Design a cover for the hub screws of a slow vehicle's wheel. It keeps dirt off the screws, and must come off with an ordinary screwdriver when a wheel is changed.

Measured from the flat face round the rim's opening, on the wheel's axis:
- the opening is 120 mm H7, 14 mm deep, with a 1 mm chamfer at its mouth, in 6061 aluminium;
- the flat face reaches out to 142 mm diameter;
- the rim's outer edge stands 8 mm proud, and nothing may stick out past it;
- the screw heads inside come to within 6 mm of the face.

The wheel turns at up to 40 rpm, indoors, over dust and small debris. The cap carries no load except knocks. Four wheels, so four a year.

With no load to carry, the cap only has to stay in and come out again. I turn it from 6061 bar: the same metal as the rim, so the fit doesn't change with temperature.

A skirt 5 mm deep with a 3 mm wall is pressed into the opening. It is 0.09 mm over size with a js7 tolerance, which leaves 0.04 to 0.11 mm of interference in the H7 bore. A flange of 124 mm diameter stops it on the rim's face. The cap is anodised but the rim is bare aluminium: pressed in dry, they can gall and seize once the film is scraped through, and a screwdriver may then not get the cap out. So I have the skirt greased each time before it goes in. Grease holds dust, so skirt and opening are wiped clean first.

The disc is 3 mm thick and stays outside the opening, so the screw heads keep their 6 mm. A raised ring near the edge stiffens it and ends at 7 mm, one below the rim's edge, where knocks land first.

Two notches opposite each other, 10 mm wide, go through the skirt and 2 mm up into the flange. A screwdriver there levers the cap out evenly. The price is two slits, 10 by 2 mm, where fine dust can get in.

CAD program (build123d, mm):

```python
"""Hub cap."""

from build123d import *

CAP_D = 120
CAP_PRESS, PRY_NOTCH = 0.09, (10, 2)


def outline(*corners, plane=Plane.XY):
    """A polygon; a third number rounds that corner."""
    with BuildSketch() as sketch:
        Polygon(*[c[:2] for c in corners], align=None)
        for c in corners:
            if len(c) > 2:
                fillet(sketch.vertices().sort_by_distance((*c[:2], 0))[0], c[2])
    face = sketch.sketch.face()
    return plane * (face if face.normal_at().Z > 0 else -face)


def half_section(*corners, edge=0.5):
    """The section of a turned piece from (diameter, z) corners; square outside corners get a lead-in chamfer, of a third number's size if there is one."""
    points = [Vector(c[0] / 2, c[1]) for c in corners]
    around = list(zip(points[-1:] + points[:-1], points, points[1:] + points[:1]))
    hand = sum(a.cross(b).Z for a, b, _ in around)
    broken = []
    for (a, b, c), corner in zip(around, corners):
        before, after = (b - a).normalized(), (c - b).normalized()
        square = abs(before.dot(after)) < 0.01 and before.cross(after).Z * hand > 0
        size = min(corner[2] if len(corner) > 2 else edge, (b - a).length / 3, (c - b).length / 3)
        broken += [b - before * size, b + after * size] if square and b.X > 0 and size >= 0.25 else [b]
    return outline(*[(p.X, p.Y) for p in broken], plane=Plane.XZ)


def turned(*corners, edge=0.5, mode=Mode.ADD):
    revolve(half_section(*corners, edge=edge), Axis.Z, mode=mode)


def hub_cap_section():
    return [(0, 0), (CAP_D - 6, 0), (CAP_D - 6, -5), (CAP_D + CAP_PRESS, -5), (CAP_D + CAP_PRESS, 0), (CAP_D + 4, 0), (CAP_D + 4, 3), (CAP_D - 4, 7), (CAP_D - 12, 7), (CAP_D - 18, 3), (0, 3)]


wide, high = PRY_NOTCH
with BuildPart() as cap:
    # The skirt is wiped and greased before each fitting, or it can seize in the bare rim
    turned(*hub_cap_section())
    # Two notches under the flange take a screwdriver that levers the cap off
    with BuildSketch(Plane.XY.offset(high)), Locations((-CAP_D / 2 - wide / 2, 0), (CAP_D / 2 + wide / 2, 0)):
        SlotOverall(2 * wide + 4, wide)
    extrude(amount=-high - 5, mode=Mode.SUBTRACT)

result = cap.part
```
